This compound gear passes the drive from a servo's motor to the second reduction. It turns freely on a fixed, hardened 1.0 mm pin. Heights count from the fixed shoulder under it, 2.4 mm across. The next gear on the pin begins at 2.65 mm.

Input: a nine-tooth pinion, module 0.2, 20°, shift +0.45, at 5.6 mm, with its teeth from −0.05 to 1.55 mm. The ratio is 47:9. Output: a 39-tooth wheel, module 0.25, 25°, shift −0.35, at 6.0 mm on the other side, between 1.2 and 2.3 mm. The ratio is 39:9. That wheel overlaps ours and mustn't touch it.

It runs greased at about 4,400 rpm, both ways, and delivers 5 N·mm when the servo stalls. 200,000 are needed each year.

At stall the small pinion sees 5 N·mm on a 1.125 mm pitch radius, or 4.4 N. I estimate 32 MPa in its roots, against about 45 at which damp nylon yields, so plain nylon is enough and glass isn't needed.

Wheel and pinion are one moulding. The 47-tooth wheel is 0.8 mm thick and ends 0.35 mm under the overlapping wheel. The nine-tooth pinion continues to a total height of 2.55 mm, and its end is the upper thrust face. That leaves 0.05 mm of float at each end. The pinion's shift of +0.35 broadens its roots, and its upper end is chamfered for assembly.

The bore has 0.03 mm of play on the pin, which needs a ground core pin in the mould. Three gates in a ring fill the thin wheel evenly and keep it round. Each lies in a well 0.2 mm deep, so its stub can't drag on anything below.

The part in FreeCAD (millimetres):

```python
"""Bottom gear. Origin: the middle of its underside, 0.05 mm above the shoulder."""

import math
import FreeCAD as App
import Part
from FreeCAD import Vector

UPPER_SEAM = 15.7
LEAD_IN, SMALL_LEAD_IN = 0.3, 0.12
STEP_H = 0.5


class Stage:
    def __init__(self, module, pinion, wheel, angle, shift, short, face):
        self.module = module
        self.pinion = pinion
        self.wheel = wheel
        self.angle = angle
        self.shift = shift  # + on the pinion, - on the wheel
        self.short = short  # off the pinion's tips, in modules
        self.face = face


STAGES = [
    Stage(0.2, 9, 47, 20, 0.45, 0.08, 0.8),
    Stage(0.25, 9, 39, 25, 0.35, 0.11, 1.1),  # the larger pressure angle gives broader roots
    Stage(0.3, 10, 30, 25, 0.3, 0.05, 2.1),
    Stage(0.4, 7, 23, 25, 0.3, 0.12, 3.4),
]
BACKLASH, TIP_ROOM, ROOT_RISE = 0.1, 0.25, 0.2  # in modules; a wheel's root round rises this far past the pinion's tips
RUN_PLAY = 0.03
END_FLOAT, WHEEL_GAP = 0.05, 0.35  # at each thrust face, and between wheels that overlap
GATE_R, GATE_D, NYLON_GATES = 2.9, 0.7, 3
WELL_D, WELL_H, STUB_ROOM = 1.6, 0.3, 0.08  # each gate lies in a well in the wheel's underside
DECK_TOP = UPPER_SEAM + STEP_H
PIN_D = 1.0
PIN_COLLAR_H = 0.15
BOTTOM_GEAR_Z = DECK_TOP + PIN_COLLAR_H + END_FLOAT
CENTRE_GEAR_Z = BOTTOM_GEAR_Z + STAGES[0].face + WHEEL_GAP
TOP_GEAR_Z = CENTRE_GEAR_Z + STAGES[1].face + WHEEL_GAP
BORE_LEAD_IN = 0.1


def polar(radius, degrees, z=0):
    return Vector(radius * math.cos(math.radians(degrees)), radius * math.sin(math.radians(degrees)), z)


def lead_in(d, size):
    """The chamfer at the mouth of a hole that opens downward."""
    return Part.makeCone(d / 2 + size, d / 2, size)


def tip_radii(stage):
    """Of the pinion and of the wheel."""
    return stage.module * (stage.pinion / 2 + 1 + stage.shift - stage.short), stage.module * (stage.wheel / 2 + 1 - stage.shift)


def spline(points):
    curve = Part.BSplineCurve()
    curve.interpolate(points)
    return curve.toShape()


def teeth(stage, wheel):
    """The involute outline of a stage's wheel or pinion, with round roots and a tooth on +X."""
    m, angle = stage.module, math.radians(stage.angle)
    count, shift = (stage.wheel, -stage.shift) if wheel else (stage.pinion, stage.shift)
    tip, mate = tip_radii(stage)[::-1] if wheel else tip_radii(stage)
    root = m * ((stage.pinion + stage.wheel) / 2 - TIP_ROOM) - mate
    foot = root + m * (TIP_ROOM + (ROOT_RISE if wheel else 0))
    base = m * count / 2 * math.cos(angle)
    thickness = m * (math.pi / 2 + 2 * shift * math.tan(angle) - BACKLASH / 2)

    def half(radius):
        roll = math.acos(min(base / radius, 1))
        return math.degrees(thickness / (m * count) + math.tan(angle) - angle - math.tan(roll) + roll)

    radii, step = [foot + (tip - foot) * k / 4 for k in range(5)], 360 / count
    edges = []
    for middle in (k * step for k in range(count)):
        edges.append(spline([polar(r, middle - half(r)) for r in radii]))
        edges.append(Part.Arc(*(polar(tip, middle + k * half(tip)) for k in (-1, 0, 1))).toShape())
        edges.append(spline([polar(r, middle + half(r)) for r in reversed(radii)]))
        edges.append(Part.Arc(polar(foot, middle + half(foot)), polar(root, middle + step / 2), polar(foot, middle + step - half(foot))).toShape())
    return Part.Face(Part.Wire(edges))


def pinion_teeth(stage, height):
    """Chamfered at the upper end, which slides into mesh."""
    top = tip_radii(stage)[0] - LEAD_IN
    pinion = teeth(stage, wheel=False).extrude(Vector(0, 0, height))
    return pinion.common(Part.makeCone(top + height, top, height))


def well_depth(stage):
    return min(WELL_H, stage.face / 4)


def gate_wells(part, stage, count):
    """They keep the gates' stubs, drawn at their longest, from standing out of the wheel's underside."""
    depth = well_depth(stage)
    angles = [k * 360 / count for k in range(count)]
    wells = [Part.makeCone(WELL_D / 2, WELL_D / 2 - SMALL_LEAD_IN, depth, polar(GATE_R, a)) for a in angles]
    stubs = [Part.makeCylinder(GATE_D / 2, depth, polar(GATE_R, a, STUB_ROOM)) for a in angles]
    return part.cut(wells).fuse(stubs)


stage = 0
height = TOP_GEAR_Z - END_FLOAT - BOTTOM_GEAR_Z
axle = PIN_D
gates = NYLON_GATES

gear = teeth(STAGES[stage], wheel=True).extrude(Vector(0, 0, STAGES[stage].face))
gear = gear.fuse(pinion_teeth(STAGES[stage + 1], height)).removeSplitter()
gear = gear.cut(Part.makeCylinder((axle + RUN_PLAY) / 2, height))
gear = gear.cut(lead_in(axle + RUN_PLAY, BORE_LEAD_IN))
gear = gate_wells(gear, STAGES[stage], gates)

result = gear.removeSplitter()
Part.show(result)
```
